Leaf chains lift a frame and the fork carriage of a stacker's mast, each over an idle pulley with half a turn of wrap. Design one pulley for all four places.

- Chain: BL534, pitch 15.875 mm, about 20 mm wide and 15 mm high. The tread must measure at least five pitches across.
- Load on the pulley: up to 16.9 kN, from two strands of 8.45 kN.
- Bearing: 25 x 47 x 30 mm, sealed. Its outer ring turns with the pulley.
- Spacer washers, 33 mm in diameter and 6 mm thick, lie against both sides of the bearing. At the tightest place, the parts on either side stand 42.5 mm apart.
- A guard plate lies 59 mm from the axis at two places and 61 mm at the other two. It must keep a slack chain from climbing off.
- The chain's plates run edge-on along the tread for the truck's whole life.
- Greased, indoors, 10 to 40 °C. 1,200 a year.

Thin plate edges press on the tread along narrow lines, so the surface must be hard while the rest needn't be. C45 turns well and takes induction hardening on the tread alone. The bearing seat is ground after hardening, and the pulley is then blackened.

The tread is 80 mm in diameter, just over five pitches, and 22 mm wide between flanges. The flanges reach 100 mm, so they guide 10 of the chain's 15 mm height. The chain's back runs 55 mm from the axis, 4 or 6 mm under the guard, too little for it to climb out.

The seat is 46.98 mm for a 47 mm ring, a light press fit, as the outer ring turns under load. The bearing goes in from one side against a shoulder 3 mm thick. The shoulder's 42 mm bore clears the 33 mm washer. Overall the pulley is 33 mm wide, inside the 42.5 mm of the tightest place.

The model, in build123d:

```python
"""Chain pulley. Its tread is hardened for the chain's plates"""

import math
from build123d import *

SEAT_GRIP = 0.02
PULLEY_TREAD_D, PULLEY_RIM_D = 80, 100  # ISO 4347: five pitches of leaf chain BL534
SHEAVE_BEARING = (25, 47, 30)


def tan(degrees):
    return math.tan(math.radians(degrees))


def blended(corners, closed=False):
    """Lines through corners (x, y), with an arc at each (x, y, radius)."""
    points, edges, ends = [Vector(c[:2]) for c in corners], [], []
    for k, (corner, p) in enumerate(zip(corners, points)):
        if len(corner) > 2 and corner[2]:
            u, v = (points[k - 1] - p).normalized(), (points[(k + 1) % len(points)] - p).normalized()
            reach = corner[2] / tan(u.get_angle(v) / 2)
            ends.append((p + u * reach, p + v * reach, -u))
        else:
            ends.append((p, p, None))
    for k, (start, end, heading) in enumerate(ends):
        if heading is not None:
            edges.append(Edge.make_tangent_arc(start, heading, end))
        following = ends[(k + 1) % len(ends)][0]
        if (closed or k + 1 < len(ends)) and (following - end).length > 1e-6:
            edges.append(Edge.make_line(end, following))
    return edges


def outline(corners, plane=Plane.XY):
    """A sketch inside corners (x, y) or (x, y, radius), facing along the plane's normal."""
    turning = sum(a[0] * b[1] - b[0] * a[1] for a, b in zip(corners, [*corners[1:], corners[0]]))
    return Face(Wire(blended(corners if turning > 0 else corners[::-1], closed=True))).moved(plane.location)


def turned(corners, place=Location(), mode=Mode.ADD):
    """Revolves corners (radius, z) about the z of place."""
    revolve(outline(corners, Plane.XZ).moved(place), Axis.Z.located(place), mode=mode)


def pulley_seat(stock=0):
    """The bearing's seat and its shoulder, with stock left on them for grinding."""
    seat, half = (SHEAVE_BEARING[1] - SEAT_GRIP) / 2, SHEAVE_BEARING[2] / 2
    return [(seat - stock, half - 0.5 - stock), (seat - stock, stock - half), (seat - 2.5, stock - half)]


def pulley_corners(stock=0):
    seat, half, rim, tread = (SHEAVE_BEARING[1] - SEAT_GRIP) / 2, SHEAVE_BEARING[2] / 2, PULLEY_RIM_D / 2, PULLEY_TREAD_D / 2
    outside = [(rim - 0.5, -half - 3), (rim, -half - 2.5), (rim, -12), (tread, -11), (tread, 11), (rim, 12), (rim, half - 0.5), (rim - 0.5, half)]
    return [*outside, (seat + 0.5, half), *pulley_seat(stock), (seat - 2.5, -half - 3)]


corners = pulley_corners()

with BuildPart() as piece:
    turned(corners)

result = piece.part
```
